If the robot's shoulder overruns, this part stops it in both directions. One per robot, 1,200 a year.

Datum: the middle of a slot floor in the iron turret, z outward. The shoulder axis is parallel to z, 143 mm inward. The slot is 70 wide across the radius. It is 16 deep from the milled face round the reducer, but 19 from the unmilled pad, which flanks it from 22 inward to its open outer end. Radially it is free from 31 inward to 24 outward; its inner corners have a radius of 5.5, so it has its full width only from 26 inward. Two M10 threads lie at ±25 across.

The arm's cam arrives at 17° either side of the centre line. Two replaceable soft cylinders meet it: 20 diameter, 27 long with their buffers, axes at radius 124.5 and z = 33. Each has an 8.05 mm tail, 5 long, to be pressed in, and must meet the cam squarely.

Each carries 24 kN from the drive, and perhaps 40 kN once in a crash. The arm's rim sweeps past at z = 46. Expect dust and splashes.

The blow should go into the turret's slot, not into the screws in shear. The foot is therefore 69.9 mm long in a 70 mm slot, and 19 thick, so it lies flush with the unmilled pad and 3 proud of the milled face further in.

The slot can't take all of it. The flanks lean 17°, so 12 kN of a 40 kN blow pushes the block outward, where the slot is open and only friction holds. Two M10 of class 12.9, tightened to 60 N m, press the foot down with about 75 kN; at a friction of 0.15 that holds 11 kN, and the slot's wall, pressed with 38 kN, holds 6 more. So the screws need that torque, and the foot and slot must be dry and free of oil.

Above it rises a wedge-shaped nose to 43 mm, 3 below the arm's rim. Its flanks follow the two 17° lines, set back 27 mm, so each cylinder stands square to the cam. The nose is about 15 mm wide at its inner end and 38 at its outer. A 40 kN crash acts 14 mm above the nose's root and bends it to about 160 MPa, which quenched and tempered 42CrMo4 bears easily.

The same blow tries to tip the block: 40 kN × 23.5 mm over a 60 mm lever puts about 16 kN on the far M10. Both heads are sunk 10 mm into the foot.

I mill it from bar and ream the two 8 mm holes, 6.5 deep, for the press fit.

CAD program (build123d, mm):

```python
"""Stop block. Its foot lies in a slot of the turret, which takes the blow; each side of its nose lies parallel to the end of the cam that it faces."""

import math
from build123d import *

LEAD_IN = 0.5
DRILL_TIP = {140: 0.182, 118: 0.3}  # its height in diameters, by its angle
CLEAR = {3: 3.4, 4: 4.5, 5: 5.5, 6: 6.6, 8: 9, 10: 11, 12: 13.5, 14: 15.5, 16: 18}
STOP_HALF = 17
CAM_R = 124.5
STOP_R = 143
STOP_INNER = -26
STOP_OUTER = 11
STOP_L = 70
STOP_FOOT = 19
STOP_H = 43
CRUSH_D = 20
CRUSH_L = 25
CRUSH_HOLE = 8
BUFFER_PROUD = 2


def left(x, y, z):
    return Pos(x, y, z) * Rot(-90, 0, 0)


def polar(r, angle):
    return r * math.cos(math.radians(angle)), r * math.sin(math.radians(angle))


def grid(at, xs, ys):
    return [at * Pos(x, y) for x in xs for y in ys]


def raised(places, height):
    return [at * Pos(0, 0, height) for at in places]


def corners(points, radius=0):
    """The circles that round a polygon's corners; a third number is that corner's own radius."""
    circles = []
    for before, here, after in zip(points[-1:] + points[:-1], points, points[1:] + points[:1]):
        a, b = (Vector(*here[:2]) - Vector(*before[:2])).normalized(), (Vector(*after[:2]) - Vector(*here[:2])).normalized()
        r = math.copysign(here[2] if len(here) > 2 else radius, a.cross(b).Z)
        centre = Vector(*here[:2]) + Vector(-a.Y - b.Y, a.X + b.X) * (r / (1 + a.dot(b)))
        circles.append((centre.X, centre.Y, r))
    return circles


def oblong(x0, y0, x1, y1, radius=0):
    return corners([(x0, y0), (x1, y0), (x1, y1), (x0, y1)], radius)


def arcs(circles, inset=0, least=1.0):
    """Each circle's arc (x, y, r, from, to) on the outline moved in by inset; angles are those of the outward normal."""
    if len(circles) == 1:
        return [(*circles[0][:2], circles[0][2] - inset, 0, 360)]
    normals = [
        math.degrees(math.atan2(b[1] - a[1], b[0] - a[0]) - math.acos((a[2] - b[2]) / math.dist(a[:2], b[:2])))
        for a, b in zip(circles, circles[1:] + circles[:1])
    ]
    result = []
    for (x, y, r), start, end in zip(circles, normals[-1:] + normals[:-1], normals):
        sweep = (end - start) % 360 if r > 0 else -((start - end) % 360) if r < 0 else (end - start + 180) % 360 - 180
        kept = max(r - inset, min(r, least)) if r > 0 else min(r - inset, max(r, -least)) if r < 0 else 0
        dx, dy = polar((r - inset - kept) / math.cos(math.radians(sweep / 2)), start + sweep / 2)
        result.append((x + dx, y + dy, kept, start, start + sweep))
    return result


def outline(circles, inset=0):
    """The sketch inside those circles and their tangents."""
    parts = arcs(circles, inset)
    with BuildSketch() as sketch:
        if len(parts) == 1:
            with Locations(parts[0][:2]):
                Circle(parts[0][2])
        else:
            points = [[Vector(x, y) + Vector(*polar(r, a)) for a in (a0, (a0 + a1) / 2, a1)] for x, y, r, a0, a1 in parts]
            with BuildLine():
                for here, after in zip(points, points[1:] + points[:1]):
                    if (here[0] - here[2]).length > 1e-6:
                        ThreePointArc(*here)
                    Line(here[2], after[0])
            make_face()
    return sketch.sketch.face()


FEATURES = []  # the features drawn so far, with their sizes, for the machine programs


def note(kind, **sizes):
    FEATURES.append({"kind": kind, **sizes})


def prism(at, circles, height, mode=Mode.ADD):
    extrude(at * outline(circles), height, dir=Plane(at).z_dir, mode=mode)


def revolved(points, at=Pos(), mode=Mode.ADD, arc=360):
    """A profile (r, z) or (r, z, corner radius), anticlockwise, revolved about z."""
    revolve(at * Rot(90, 0, 0) * outline(corners(points)), Axis(at.position, Plane(at).z_dir), arc, mode=mode)


def pocket(at, circles, depth):
    note("pocket", at=at, circles=circles, depth=depth)
    prism(at, circles, -depth, Mode.SUBTRACT)


def sunk(places, profile):
    with BuildPart(mode=Mode.PRIVATE) as cutter:
        revolved(profile)
    with Locations(*places):
        add(cutter.part, mode=Mode.SUBTRACT)


def bored(places, d, depth, seat=False):
    """A flat-bottomed bore, counterbore or spot face; a seat is finished to H7 and has a lead-in."""
    places = places if isinstance(places, list) else [places]
    note("bore", places=places, d=d, depth=depth, seat=seat)
    mouth = [(d / 2, -LEAD_IN), (d / 2 + LEAD_IN, 0)] if seat else [(d / 2, 0)]
    sunk(places, [(0, -depth), (d / 2, -depth), *mouth, (0, 0)])


def drilled(places, d, depth, ream=False, tip=140):
    note("hole", places=places, d=d, depth=depth, ream=ream)
    sunk(places, [(0, -depth - DRILL_TIP[tip] * d), (d / 2, -depth), (d / 2, 0), (0, 0)])


STOP_HOLES = grid(Pos(), [0], (-25, 25))
STOP_FACES = [Pos(-STOP_R, 0) * Rot(0, 0, side * STOP_HALF) * Pos(CAM_R, -side * (CRUSH_L + BUFFER_PROUD)) * Rot(0, 0, 90 - 90 * side) for side in (1, -1)]
CRUSH_SEATS = [face * left(0, 0, STOP_H - CRUSH_D / 2) for face in STOP_FACES]

half = STOP_L / 2 - 0.05
with BuildPart() as part:
    prism(Pos(), oblong(STOP_INNER, -half, STOP_OUTER, half), STOP_H)
    for face in STOP_FACES:
        pocket(face * Pos(0, 0, STOP_H), oblong(-44, 0, 44, 36, 8.5), STOP_H - STOP_FOOT)
    bored(raised(STOP_HOLES, STOP_FOOT), 17, 10)
    drilled(raised(STOP_HOLES, STOP_FOOT - 10), CLEAR[10], STOP_FOOT - 9.5)
    drilled(CRUSH_SEATS, CRUSH_HOLE, 6.5, ream=True, tip=118)

result = part.part
```
